This part closes the top of a lifting cylinder, guides its rod and ends its stroke. Datum: the barrel's end face.

- Barrel: 50 mm bore, 63 mm outside. Its mouth may be opened to 54 mm over 24 mm of depth.
- Rod: 32 mm, hard chromed, 120 mm of stroke. Both ends of the cylinder are pinned, so side load is small.
- At full stroke the piston stops against this part, 20 mm inside the barrel, with up to 31.4 kN (160 bar).
- Oil is only below the piston. The space above it breathes air, through a filter with an M5 thread.
- A press-in wiper, 32 x 40 x 5 mm, keeps dust off the rod.
- With the rod in, a lock nut sits on it 38 mm above the barrel's end.
- It must come out for a seal change. 150 a year.

No oil pressure reaches this end, so it needs a guide and a wiper but no rod seal. Phosphor bronze runs directly on chrome: the 32.1 mm bore guides the rod over 25 mm without a separate bush.

An M54 x 1.5 thread holds it, with a shoulder on the barrel's end. The 20 mm inside the barrel has about 14.8 mm of full thread. Counting half of that cylinder as metal, 31.4 kN shears it with about 25 MPa.

The head is 63 mm across, like the barrel, and only 10 mm high. Its top holds the wiper in a pocket 40 mm wide and 5 mm deep, and two 4 mm holes for a pin spanner. A 3 mm hole rises from the inner face and meets a tapped M5 hole in the head's side, so air gets in and out through the filter. Bore and thread are cut in one chucking to keep them concentric.

The model, in FreeCAD:

```python
"""Cylinder gland."""

import FreeCAD as App
import Part
from FreeCAD import Vector

PITCH = {3: 0.5, 4: 0.7, 5: 0.8, 6: 1, 8: 1.25, 10: 1.5, 12: 1.75}
SIDES = (-1, 1)
BARREL_D = 63
RAM_D = 32
GLAND_IN = 20
GLAND_HEAD = 10
GLAND_THREAD = 54
VENT_R, VENT_Z, VENT_THREAD, SPANNER_R = 23.5, 5, 6, 25.5
X = Vector(1, 0, 0)
Z = Vector(0, 0, 1)


def drill(part, points, way, d, depth):
    for p in points:
        part = part.cut(Part.makeCylinder(d / 2, depth, Vector(*p), way))
    return part


def blind(part, points, way, d, depth):
    """Holes that end in the drill's point."""
    part = drill(part, points, way, d, depth)
    for p in points:
        part = part.cut(Part.makeCone(d / 2, 0, 0.3 * d, Vector(*p) + way * depth, way))
    return part


def tap(part, points, way, size, depth):
    """Blind tapped holes: the thread, and under it the core hole."""
    pitch = PITCH[size]
    part = drill(part, points, way, size, depth)
    return blind(part, points, way, size - pitch, depth + 2 * pitch)


def lathe(points):
    """Revolves a half section of (radius, z) about the z axis."""
    section = [Vector(u, 0, v) for u, v in points]
    face = Part.Face(Part.makePolygon(section + section[:1]))
    return face.revolve(Vector(0, 0, 0), Z, 360)


WIPER = (40, 5)


def make_cylinder_gland():
    """z = 0 is its shoulder."""
    bore, thread, r = RAM_D / 2 + 0.05, GLAND_THREAD / 2, BARREL_D / 2
    part = lathe([(bore, -GLAND_IN), (thread - 1.2, -GLAND_IN), (thread, 1.2 - GLAND_IN), (thread, -4), (thread - 1.3, -4), (thread - 1.3, 0), (r, 0), (r, GLAND_HEAD - 1),
                  (r - 1, GLAND_HEAD), (WIPER[0] / 2, GLAND_HEAD), (WIPER[0] / 2, GLAND_HEAD - WIPER[1]), (bore, GLAND_HEAD - WIPER[1])])
    part = blind(part, [(0, s * SPANNER_R, GLAND_HEAD) for s in SIDES], -Z, 4, 5)  # for a pin spanner
    part = blind(part, [(VENT_R, 0, -GLAND_IN)], Z, 3, GLAND_IN + VENT_Z)  # the rod side breathes through a filter
    part = tap(part, [(r, 0, VENT_Z)], -X, 5, VENT_THREAD)
    return part


result = make_cylinder_gland()
Part.show(result)
```
